- Upper bracket at the end of a robot's left forearm; holds the wrist joint's upper bearing.
- Datum: wrist axis, x toward the hand, y left, z = 0 the underside.
- Bearing 15 x 28 x 7, flush with the underside, 470 N radial at worst. Its shaft rises to z 11.5.
- Forearm body below, 60 mm wide, curving back through (-97, -20) to (-159, -18). M4 bolts come up 8 mm at (-77.5, 3.3), (-72, -40.3), (-163.6, 4.9), (-170.7, -38.5); 6 mm dowels stand 6 mm up at (-67.6, 0.7), (-174.3, 0.7), spacing ±0.04.
- A flat cable, 0.6 x 8 mm, on edge, must follow ±100° of wrist turn. About 600 mm of it is available, arriving from (-97, -20). Its end clamp needs an M3 thread 41 mm from the axis, 7.5 mm aside.
- Top stays plain. 2 a year.

The cable decides the thickness. Coiled like a clock spring round the bearing, it follows the wrist without stretching. I cut a ring-shaped drum for it, from 16.5 to 26.5 mm radius and 10.5 mm deep. Four to five turns fill at most 3 mm of that 10 mm gap, so the coil can tighten and loosen. A 9 mm gate lets the cable in, with the clamp's thread in a boss beside it.

With 1.5 mm of skin the plate is 12 mm thick. That also gives the bolts blind threads, so the top shows only the 16 mm shaft hole.

It is milled from 6061-T6. Bearing seat, reamed dowel hole and threads are cut from below in one set-up. The far dowel gets a slot, 6.52 mm long, because two round holes would bind on the spacing. The rest is pocketed to 2 mm walls.

The part in OpenSCAD (millimetres):

```openscad
// Left forearm top. The origin is on the elbow's axis, so the wrist axis stands at x = 230, y = 0; the directions and z = 0 are the brief's.

$fn = 96;
eps = 0.01;

PITCH_M3 = 0.5;
PITCH_M4 = 0.7;
SEAT_PRESS = 0.014;
DOWEL = 6;
DOWEL_DEEP = 7;
LEAD_IN = 0.3;
DOWEL_SLOT = [6.02, 6.52];  // width and length of the seat for the plate's second dowel
LENGTH = 230;  // between pivots
BOW = -21;     // sagitta
PLATE = 160;   // plate's length
LINK_R = 30;
TOP_T = 12;
PLATE_WALL = 2;
SKIN = 1.5;
BOLT_SIDE = 22;
FRONT_BOLT_BACK = 77;
DOWEL_SIDES = [18, 16];
DOWEL_STEP = 10;
BOSS_R = 5.5;
DRUM_R = 26.5;
DRUM_GATE = 9;
DRUM_DEEP = TOP_T - SKIN;
DRUM_ANCHOR_SCREW = [41, 7.5];
DRUM_ANCHOR_BOSS = [8, 4];  // diameter, height of its face
JOINT_BEARING = [15, 28, 7];  // 6902
BEARING_BOSS_R = 16.5;
BEARING_LIP = 24;
BEARING_BOSS_T = 8.5;
PIVOT_HOLE = 16;
BELT_CENTRES = 99.5;

bow_r = LENGTH * LENGTH / (8 * abs(BOW)) + abs(BOW) / 2;

// The direction of the link's bowed middle line at the place that lies `back` from the far pivot.
function heading(back) = asin(LENGTH / (2 * bow_r)) - 2 * asin(back / (2 * bow_r));

// The place on the middle line that lies `back` from the far pivot, moved `side` to the left.
function spot(back, side = 0) =
    let (a = heading(back))
    [LENGTH / 2 + (bow_r - side) * sin(a), BOW + bow_r - (bow_r - side) * cos(a)];

// A place measured from `start`, along the line to `end` and to its left.
function belt_spot(start, end, along, across) =
    let (way = (end - start) / norm(end - start))
    start + way * along + [-way.y, way.x] * across;

// The radius of the boss around a hole at [back, side], kept clear of the wall.
function boss_r(s) =
    let (gap = LINK_R - norm(spot(s[0], s[1]) - spot(min(s[0], PLATE))))
    max(min(gap - 2, BOSS_R), 4.5);

pivot = [LENGTH, 0];
servo = spot(BELT_CENTRES);
backs = [FRONT_BOLT_BACK, PLATE + 8];

// Bolts and dowels, each as [back, side]
bolts = [for (back = backs, s = [-1, 1]) [back, s * BOLT_SIDE]];
dowels = [
    [backs[0] - DOWEL_STEP, DOWEL_SIDES[0]],
    [backs[1] + DOWEL_STEP, DOWEL_SIDES[1]]
];
anchor = belt_spot(servo, pivot, BELT_CENTRES - DRUM_ANCHOR_SCREW[0], -DRUM_ANCHOR_SCREW[1]);

// The link's outline between two stations, with round ends.
module bowed(near, far, half) {
    n = 64;
    m = $fn / 2;
    polygon(concat(
        [for (i = [0 : n]) spot(near + (far - near) * i / n, -half)],
        [for (i = [1 : m - 1])
            let (a = heading(far) - 90 + 180 * i / m)
            spot(far) + half * [cos(a), sin(a)]],
        [for (i = [0 : n]) spot(far + (near - far) * i / n, half)],
        [for (i = [1 : m - 1])
            let (a = heading(near) + 90 + 180 * i / m)
            spot(near) + half * [cos(a), sin(a)]]
    ));
}

// The pocket inside the wall, with corners of radius r; it leaves a boss at each bolt and dowel, and a hub around the drum.
module hollow(r = 4.5) {
    offset(r = r)
        difference() {
            bowed(PLATE, 0, LINK_R - PLATE_WALL - r);
            for (s = concat(bolts, dowels))
                translate(spot(s[0], s[1])) circle(boss_r(s) + r);
            translate(pivot) circle(DRUM_R + PLATE_WALL + r);
        }
}

module drum_room() {
    translate(pivot)
        difference() {
            circle(DRUM_R);
            circle(BEARING_BOSS_R);
        }
}

module gate() {
    hull()
        for (r = [DRUM_R - DRUM_GATE / 2, DRUM_R + DRUM_GATE])
            translate(belt_spot(servo, pivot, BELT_CENTRES - r, 0)) circle(d = DRUM_GATE);
}

// A blind thread that goes up from height z, drilled some pitches deeper.
module tapped(at, z, d, pitch, depth, pitches) {
    translate([at.x, at.y, z - eps]) {
        cylinder(d = d, h = depth + eps);
        cylinder(d = d - pitch, h = depth + pitches * pitch + eps);
    }
}

// A seat for the 6902 that opens downward, with a lead-in and room for the inner ring.
module bearing_seat() {
    r = (JOINT_BEARING[1] - SEAT_PRESS) / 2;
    width = JOINT_BEARING[2];
    translate(pivot)
        rotate_extrude()
            polygon([
                [0, -eps], [r + 0.3 + eps, -eps], [r, 0.3], [r, width],
                [BEARING_LIP / 2, width], [BEARING_LIP / 2, BEARING_BOSS_T], [0, BEARING_BOSS_T]
            ]);
}

// A round or slotted hole for a dowel, with a lead-in.
module dowel_seat(ends, d) {
    hull()
        for (p = ends)
            translate([p.x, p.y, -eps]) cylinder(d = d, h = DOWEL_DEEP + eps);
    hull()
        for (p = ends)
            translate([p.x, p.y, -eps])
                cylinder(r1 = d / 2 + LEAD_IN + eps, r2 = d / 2, h = LEAD_IN + eps);
}

// The dowel nearer the bearing sets the plate's place; the other only stops it turning, in a slot that points at the first.
module dowel_seats() {
    near = spot(dowels[0][0], dowels[0][1]);
    far = spot(dowels[1][0], dowels[1][1]);
    width = DOWEL_SLOT[0];
    length = DOWEL_SLOT[1];
    dowel_seat([near], DOWEL);
    dowel_seat([for (s = [-1, 1]) belt_spot(far, near, s * (length - width) / 2, 0)], width);
}

difference() {
    union() {
        difference() {
            linear_extrude(TOP_T) bowed(PLATE, 0, LINK_R);
            translate([0, 0, -eps])
                linear_extrude(DRUM_DEEP + eps) {
                    hollow();
                    drum_room();
                    gate();
                }
        }
        // The drum anchor's boss, rooted in the skin
        translate([anchor.x, anchor.y, DRUM_ANCHOR_BOSS[1]])
            cylinder(d = DRUM_ANCHOR_BOSS[0], h = TOP_T - SKIN / 2 - DRUM_ANCHOR_BOSS[1]);
    }
    tapped(anchor, DRUM_ANCHOR_BOSS[1], 3, PITCH_M3, 5.2, 2);
    bearing_seat();
    translate([pivot.x, pivot.y, -eps]) cylinder(d = PIVOT_HOLE, h = TOP_T + 2 * eps);
    for (s = bolts)
        tapped(spot(s[0], s[1]), 0, 4, PITCH_M4, 9.1, 1.7);
    dowel_seats();
}
```
